Please design the robot's nose: a cover, open to the sea, that shields three water probes from cage frames and nets yet keeps fresh water moving past them at 1 m/s.

Measure from the hull's front face, which is 180 mm across outside and 174 mm in the bore. Six M4 x 10 countersunk screws come in radially through the 3 mm hull wall, 8 mm behind the face, at 45, 105, 165, 240, 285 and 345° from the top toward port. Screw heads on the bulkhead start 16 mm behind the face, on a 164 mm circle. The probes reach 53 mm ahead of the face and up to 56 mm from the axis, all in the lower half. The waterline is 47 mm above the axis. The cover must come off for service and fit only one way round. We build 30 a year and have no money for moulds.

At 30 a year without a mould, I print the dome in PA12, which is tough and doesn't corrode.

It is a hemisphere of 90 mm radius with a short straight skirt, flush with the hull, so lines slide off. The wall is 4 mm. A 15 mm spigot of 173.4 mm diameter enters the bore and stops 1 mm short of the bulkhead's screw heads. It is 8 mm thick, enough for 6 mm threaded inserts in six 5 mm holes. A cone inside joins it to the thin wall. The hole at 240° breaks the even spacing and sets the one way round.

Three slots of 40 x 8 mm face ahead, below the axis. Three of 30 x 8 mm underneath let the water out. The inlets have about a third more area, so the dome stays full to the waterline under way. A 4 mm hole near the top, above the waterline, lets air escape.

The part in build123d (millimetres):

```python
"""Nose dome. X runs aft from its tip on the hull's axis, Y to starboard, Z up; the hull's front face is at NOSE_X."""

from build123d import *

UP = (Align.CENTER, Align.CENTER, Align.MIN)
HULL_R, HULL_WALL = 90, 3
BORE_R = HULL_R - HULL_WALL
NOSE_X = 126
DOME_WALL, DOME_SPIGOT_L, DOME_SPIGOT_T, DOME_SPIGOT_R = 4, 15, 8, BORE_R - 0.3
DOME_SCREW_X = NOSE_X + 8
DOME_SCREW_ANGLES = [45, 105, 165, 240, 285, 345]  # from the top toward port; one is out of step, so the dome fits one way only
INSERT_D = 5
FLOOD_W, FLOOD_PITCH, FLOOD_SLOTS = 8, 15, 3
RAM_Z, RAM_L = -32, 40  # inlets that face ahead, larger than the outlets, keep the dome full under way
FLOOD_X, FLOOD_L = 100, 30  # outlets under the probes
AIR_HOLE_X, AIR_HOLE_Y, AIR_HOLE_D = 70, 45, 4


def radial(x, r, angle, z=0):
    """A place on a cylinder about X, with its Z outward; the angle runs from the top toward port."""
    return Pos(x, 0, z) * Rot(angle, 0, 0) * Pos(0, 0, r)


inner = DOME_SPIGOT_R - DOME_SPIGOT_T
end = NOSE_X + DOME_SPIGOT_L
with BuildPart() as dome:
    with BuildSketch():
        with BuildLine():
            outside = CenterArc((HULL_R, 0), HULL_R, 180, -90)
            inside = CenterArc((HULL_R, 0), HULL_R - DOME_WALL, 90, 90)
            Polyline(outside @ 1, (NOSE_X, HULL_R), (NOSE_X, DOME_SPIGOT_R), (end - 1, DOME_SPIGOT_R), (end, DOME_SPIGOT_R - 1), (end, inner),
                     (NOSE_X - DOME_WALL, inner), (NOSE_X - DOME_WALL - DOME_SPIGOT_T, HULL_R - DOME_WALL), inside @ 0)
            Line(inside @ 1, outside @ 0)
        make_face()
    revolve(axis=Axis.X)
    with BuildSketch():
        with Locations((FLOOD_X, 0)):
            with GridLocations(0, FLOOD_PITCH, 1, FLOOD_SLOTS):
                SlotOverall(FLOOD_L, FLOOD_W)
    extrude(amount=-HULL_R, mode=Mode.SUBTRACT)
    with BuildSketch(Plane.YZ):
        with Locations((0, RAM_Z)):
            with GridLocations(FLOOD_PITCH, 0, FLOOD_SLOTS, 1):
                SlotOverall(RAM_L, FLOOD_W, rotation=90)
    extrude(amount=HULL_R, mode=Mode.SUBTRACT)
    with Locations((AIR_HOLE_X, AIR_HOLE_Y, 0)):
        Cylinder(AIR_HOLE_D / 2, HULL_R, align=UP, mode=Mode.SUBTRACT)
    with Locations(*[radial(DOME_SCREW_X, DOME_SPIGOT_R, a) for a in DOME_SCREW_ANGLES]):
        Hole(INSERT_D / 2, DOME_SPIGOT_T + 1)

result = dome.part
```
